- Carries a drive along the bend axis of a robot's wrist, from a belt pulley to a mitre gear, around a second shaft that turns separately.
- Stations along the axis, measured from the mitre gear's apex:
  - gear, 25 mm bore: 22 to 42 mm
  - bearing 6005: 42 to 54 mm
  - seal for a 30 mm shaft: 86 to 93 mm
  - bearing 6305, 25 mm bore: 97 to 114 mm
  - pulley hub, 25 mm bore: 114 to 136 mm
- Gear and pulley each take a 5×5×14 key, centred at 32 and 125 mm.
- The inner shaft is 15 mm across. It runs in a bearing inside the pulley, centred at 141.5 mm, and its own belt presses it against that bearing with up to 1.1 kN, the same way as this shaft's belt pulls.
- 30 N m peak, 2,300 rpm; the belt pulls with up to 1 kN at 131.5 mm.
- Needed: 800 a year.

Gear, bearings and pulley all have a 25 mm bore, and a 15 mm shaft must pass inside. A 16 mm bore leaves about 0.5 mm all round.

The thin spots are the keyseats. They are 3 mm deep, so 12.5 − 3 − 8 = 1.5 mm of wall remains under them. That is why the shaft is 42CrMo4 and not a plain carbon steel. Away from the keyseats the stresses are small: 30 N m gives 12 MPa in torsion. The belt and the inner shaft pull 26 and 36 mm beyond the middle of the 6305, so they bend the shaft with 1 × 26 + 1.1 × 36 = 66 N m, which gives 51 MPa.

Between the bearings the shaft grows to 30 mm. This one collar gives the 6005 its shoulder and the seal its track. For the 6305 it is too low: that bearing asks for a shoulder of at least 32 mm, and the collar's chamfer leaves a flat only 28.4 mm across, while the rounded corner of the bearing's ring may reach 29 mm. So the collar ends at 94 mm, 1 mm past the seal, and a separate steel ring 3 mm thick, 25.1 mm inside and 32 mm outside, goes between it and the 6305. That ring is too wide for the seal: it is slipped on from the pulley's end once the collar is through the seal, and the 6305 follows.

The shaft is 114 mm long. It is drilled from both ends, so the drill wanders less, then turned. The keyseats are milled, and the seats and the seal track are ground.

CAD program (CadQuery, mm):

```python
"""Hollow shaft."""

import cadquery as cq

LEAD = 0.5
K5 = 0.012
KEY_W = 5
KEY_SUNK = 3
KEY_L = 14
SMALL_BEARING = (15, 32, 9)
TUBE_BEARING = (25, 47, 12)
HUB_BEARING = (25, 62, 17)
HUB_SEAL = (30, 42, 7)
MITRE_FRONT = 22
MITRE_BACK = 42
PULLEY_W = 29
PULLEY_Y = (117, 148)

TUBE_D = 25
TUBE_BORE = 16
TUBE = TUBE_D + K5
SLEEVE_END, SPINDLE_BEARING_Y = PULLEY_Y[0] - 3, PULLEY_Y[0] + PULLEY_W - SMALL_BEARING[2]
MITRE_KEY = (MITRE_FRONT + MITRE_BACK) / 2
HUB_BEARING_Y = SLEEVE_END - HUB_BEARING[2]
HUB_RING_T = 3  # a separate steel ring, 25.1 inside and 32 outside, is the 6305's shoulder
HOLLOW_SHAFT_END = SPINDLE_BEARING_Y - 1

SHAFT_LEAD = 0.8
COLLAR_START = MITRE_BACK + TUBE_BEARING[2]
COLLAR_END = HUB_BEARING_Y - HUB_RING_T
TUBE_R, COLLAR_R, BORE_R = TUBE / 2, HUB_SEAL[0] / 2, TUBE_BORE / 2

# half section, (radius, z): up the outside, then down the bore
HOLLOW_SHAFT = [
    (TUBE_R - SHAFT_LEAD, MITRE_FRONT),
    (TUBE_R, MITRE_FRONT + SHAFT_LEAD),
    (TUBE_R, COLLAR_START),
    (COLLAR_R - SHAFT_LEAD, COLLAR_START),
    (COLLAR_R, COLLAR_START + SHAFT_LEAD),
    (COLLAR_R, COLLAR_END - SHAFT_LEAD),
    (COLLAR_R - SHAFT_LEAD, COLLAR_END),
    (TUBE_R, COLLAR_END),
    (TUBE_R, HOLLOW_SHAFT_END - SHAFT_LEAD),
    (TUBE_R - SHAFT_LEAD, HOLLOW_SHAFT_END),
    (BORE_R + LEAD, HOLLOW_SHAFT_END),
    (BORE_R, HOLLOW_SHAFT_END - LEAD),
    (BORE_R, MITRE_FRONT + LEAD),
    (BORE_R + LEAD, MITRE_FRONT),
]

# keyseats on the shaft's skin
HOLLOW_SHAFT_KEYS = (
    cq.Workplane("YZ", origin=(TUBE_D / 2 - KEY_SUNK, 0, 0))
    .pushPoints([(0, MITRE_KEY), (0, HOLLOW_SHAFT_END - 11)])
    .slot2D(KEY_L, KEY_W, 90)
    .extrude(KEY_SUNK + 1)
)

result = (
    cq.Workplane("XZ")
    .polyline(HOLLOW_SHAFT)
    .close()
    .revolve(360, (0, 0, 0), (0, 1, 0))
    .cut(HOLLOW_SHAFT_KEYS)
)
```
